Spray liquid at 10 bar enters and leaves several stainless pipes through M10 × 1 fittings with 10 mm of male thread. Design one connection for all six places on a robot, 240 a year. Four sit on the 1.5 mm wall of a 20 mm square pipe, and two on 2 mm end plates of the same width, whose centres are 34 mm apart. At one place the pipe lies 8 mm above a tank's 1.5 mm floor, and the connection must pass down through that floor, seal against it, and keep its mouth at least 5 mm below. Crop chemicals flow through it.

One size has to suit the tightest places. A diameter of 17 mm fits on the 20 mm pipe with room for a weld, and leaves 17 mm between the two neighbours at 34 mm centres.

The length of 16 mm comes from the tank floor: 8 mm above it, 1.5 mm through it and 6.5 mm below. A plain cylinder outside passes through the floor's hole and can be welded at any height.

It is turned from 304 to match the pipes. The M10 × 1 thread is 13 mm deep, so a 10 mm fitting doesn't bottom, and a 9 mm bore runs on into the pipe. A spigot of 12 mm, 1.5 mm high, centres it in either wall without standing inside. The 3.5 mm wall is ample for 10 bar.

CAD program (build123d, mm):

```python
"""Riser boss."""

from build123d import *

M10F = (10, 1)
RISER_WALL = 1.5
NIPPLE_D, NIPPLE_L, NIPPLE_SPIGOT = 17, 16, 12
ADD = Mode.ADD


def outline(points):
    """A polygon; a third number rounds that corner."""
    if sum(a[0] * b[1] - b[0] * a[1] for a, b in zip(points, points[1:] + points[:1])) < 0:
        points = points[::-1]
    with BuildSketch() as shape:
        Polygon(*[p[:2] for p in points], align=None)
        for x, y, r in (p for p in points if len(p) > 2):
            fillet(shape.vertices().sort_by_distance((x, y, 0))[0], r)
    return shape.sketch


def turned(profile, mode=ADD):
    """Revolves radius, z points about Z."""
    revolve(Plane.XZ * outline(profile), Axis.Z, mode=mode)


NIPPLE_TAP = 13
RISER_BOSS = [(4.5, -RISER_WALL), (NIPPLE_SPIGOT / 2, -RISER_WALL), (NIPPLE_SPIGOT / 2, 0), (NIPPLE_D / 2, 0), (NIPPLE_D / 2, NIPPLE_L - 0.4), (NIPPLE_D / 2 - 0.4, NIPPLE_L),
              (M10F[0] / 2, NIPPLE_L), (M10F[0] / 2, NIPPLE_L - NIPPLE_TAP), (4.5, NIPPLE_L - NIPPLE_TAP)]

with BuildPart() as part:
    turned(RISER_BOSS)

result = part.part
```
